- Job: one of four wheels on which a flask carriage rolls to and fro under water in a heated laboratory bath.
- The axle's centre lies 15 mm above a flat stainless track. Measure everything from that centre and from the carriage plate that holds the axle.
- The axle is stainless, 7.75 mm in diameter. The roller sits between the plate and a 12 mm head, which are 10.5 mm apart.
- Room: the tank wall comes within 18.5 mm of the axle's centre, and the carriage is 24 mm above it. A step in the track stands 13.75 mm from the plate.
- Load: up to 31 N, when the carriage pitches and two rollers carry everything.
- Motion: 25 mm strokes, up to 200 double strokes a minute, for 5,000 hours.
- Water up to 100 °C, no grease.
- Quantity: 4,000 a year.

Grease would wash into the bath, so the wheel must run dry or wet on a plain stainless axle. PVDF does that, and it takes up almost no water, so it keeps its size. At 4,000 a year it is injection moulded.

The axle's height fixes the diameter at 30 mm. A solid disc would be 10 mm thick and sink as it cooled, which would spoil the tread. So a 2.4 mm web joins hub and rim, whose walls are 2.3 to 2.8 mm.

The hub is 10 mm long, leaving 0.5 mm of end play. On the plate's side the rim is set back 0.5 mm, so only the small hub rubs there. The mould parts at mid-width, and tread and bore taper slightly from there.

Over its life the carriage covers 5,000 x 60 x 200 x 50 mm = 3,000 km. The bore slides only 8/30 of that, 800 km. Wear over that distance is to be tested.

The model, in CadQuery:

```python
"""Roller. The origin is on the axle's line at mid-width; the carriage plate is on the -Z side, at z = -5.25 with the end play shared equally."""

import cadquery as cq

ROLLER_D = 30
ROLLER_W = 10
AXLE_D = 8


def turned(*profile):
    """A round piece from its (radius, z) outline."""
    return cq.Workplane("XZ").polyline(profile).close().revolve(360, (0, 0), (0, 1))


r, bore, w = ROLLER_D / 2, AXLE_D / 2, ROLLER_W / 2


def half(rim):
    return [(bore + 0.05, w), (bore + 2.3, w), (bore + 2.6, 1.2), (r - 2.8, 1.2), (r - 2.5, rim), (r - 0.05, rim)]


result = turned((bore, 0), *half(w), (r, 0), *[(u, -z) for u, z in reversed(half(w - 0.5))])  # only the hub rubs on the carriage
```
